On the left of a painting robot's forearm, cables wind on a drum at the wrist axis. This part encloses them.

- Datum: wrist axis on the forearm's flat side, y forward, z up, mm.
- The side is 70 high, from y = −292 to a round end of radius 35 about the datum. A hump rises to z = 82 between y = −267 and −190, sloping down to z = 35 at y = −292 and −132. Under it the side has a casting window, about y = −262 to −196 and z = −18 to 73, which the cover must close.
- M3 threads: (−286.5, −29.5), (−263, 76.5), (−193, 76.5), (−134, 29.5), (−42, ±29.5), (−165, −29.5).
- The drum turns and stands 15.5 proud. Behind it a loop of two cables and an air tube rolls back and forth, no higher.
- Outside, a hose clip needs an M4 thread at (−100, −29.5).
- Foam gasket 1.5, squeezed to 1. Screws go in with thread sealant. IP65, up to 100 mbar inside.
- 200 a year.

The drum decides the depth. The cover stands 20 mm off the forearm with a 3 mm roof, so 17 mm is free inside and the drum turns with 1.5 mm to spare.

A shallow tray with thin, straight walls is quick to mill from 6061 plate, and 200 a year don't have to pay for a pattern. Walls are 3 mm and follow the forearm's outline. Inner corners have a radius of at least 4.2 mm, to suit an 8 mm cutter. The rolling loop gets one open room with bosses only at the edge.

Seven 11 mm bosses take the screws, with their heads seated 5.5 mm down so that hoses can't catch on them. Round each screw a 6 mm land stands 1 mm proud and stops the gasket at 1 mm. At 100 mbar the area of about 28,000 mm² pushes with 280 N, or 40 N per screw.

The hose clip gets its own 10 mm boss at the lower wall, because the 3 mm roof would give an M4 screw only four threads. The thread runs right through the boss into the sealed room, so the clip's screw needs its sealant, and must stay in even when no hose is fitted.

The part in CadQuery (millimetres):

```python
"""Cable cover."""

import cadquery as cq

LEAD_IN = 0.5
SQUEEZED = 1
CLEAR = {3: 3.4, 4: 4.5, 5: 5.5, 6: 6.6, 8: 9, 12: 13.5}
SUNK = {3: 6, 4: 8, 5: 10, 6: 11, 8: 14}  # counterbores
LAND = {3: 6, 4: 7.5, 5: 9}  # stands through the gasket, round a cover's screw
FORE_BACK = -292
FORE_R = 35
HUMP = [(-132, FORE_R), (-190, 82), (-267, 82), (FORE_BACK, FORE_R)]
FORE_HALF = 44
FORE_OUT = 64
FORE_HEADS = 58.5  # seat of the covers' screws
FORE_COVER_SCREWS = [(-286.5, -29.5), (-263, 76.5), (-193, 76.5), (-134, 29.5), (-42, 29.5), (-42, -29.5), (-165, -29.5)]
FORE_CLIP = (-100, -29.5)  # holds the upper hose conduit
FORE_COVER_H = FORE_OUT - FORE_HALF - SQUEEZED
FORE_COVER_SKIN = 3


def discs(d, points, start, end):
    """Round bars along X, from start to end."""
    return cq.Workplane("YZ", origin=(start, 0, 0)).pushPoints(points).circle(d / 2).extrude(end - start)


def fore_cover_room():
    """The hollow between the screws' bosses, as a cutter of radius 4.2 reaches it."""
    depth = FORE_COVER_H - FORE_COVER_SKIN
    return (
        cq.Workplane("YZ")
        .polyline([(FORE_BACK, -FORE_R), (9, -FORE_R), (9, FORE_R), *HUMP])
        .close()
        .offset2D(-FORE_COVER_SKIN, "intersection")
        .extrude(-depth)
        .edges("|X")
        .fillet(7)
        .cut(cq.Workplane("YZ").center(30, 0).rect(60, 120).extrude(-depth))
        .union(discs(2 * (FORE_R - FORE_COVER_SKIN), [(0, 0)], 0, -depth))
        .cut(discs(11, FORE_COVER_SCREWS, 0, -depth))
        .cut(discs(10, [FORE_CLIP], 0, -depth))
        .faces(">X")
        .wires()
        .toPending()
        .offset2D(-4.2)
        .offset2D(4.2)
        .extrude(-depth, combine=False)
    )


# The rim lies on x = 0, 1 mm off the forearm's flat side.
top = -FORE_COVER_H

cover = (
    cq.Workplane("YZ")
    .moveTo(0, -FORE_R)
    .threePointArc((FORE_R, 0), (0, FORE_R))
    .lineTo(*HUMP[0])
    .lineTo(*HUMP[1])
    .lineTo(*HUMP[2])
    .lineTo(*HUMP[3])
    .lineTo(FORE_BACK, -FORE_R)
    .close()
    .extrude(top)
    .edges("|X")
    .filter(lambda e: e.Center().y < -100)
    .fillet(7)
)

# outer edge
cover = cover.faces("<X").edges().chamfer(2 * LEAD_IN)

# room, and the screws' lands
cover = cover.cut(fore_cover_room())
cover = cover.union(discs(LAND[3], FORE_COVER_SCREWS, 0, SQUEEZED))

# screws, screw heads and clip screw
cover = cover.cut(discs(CLEAR[3], FORE_COVER_SCREWS, top - 0.5, SQUEEZED + 0.5))
cover = cover.cut(discs(SUNK[3], FORE_COVER_SCREWS, top, top + FORE_OUT - FORE_HEADS))
cover = cover.cut(discs(4, [FORE_CLIP], top, 1.5))

result = cover
```
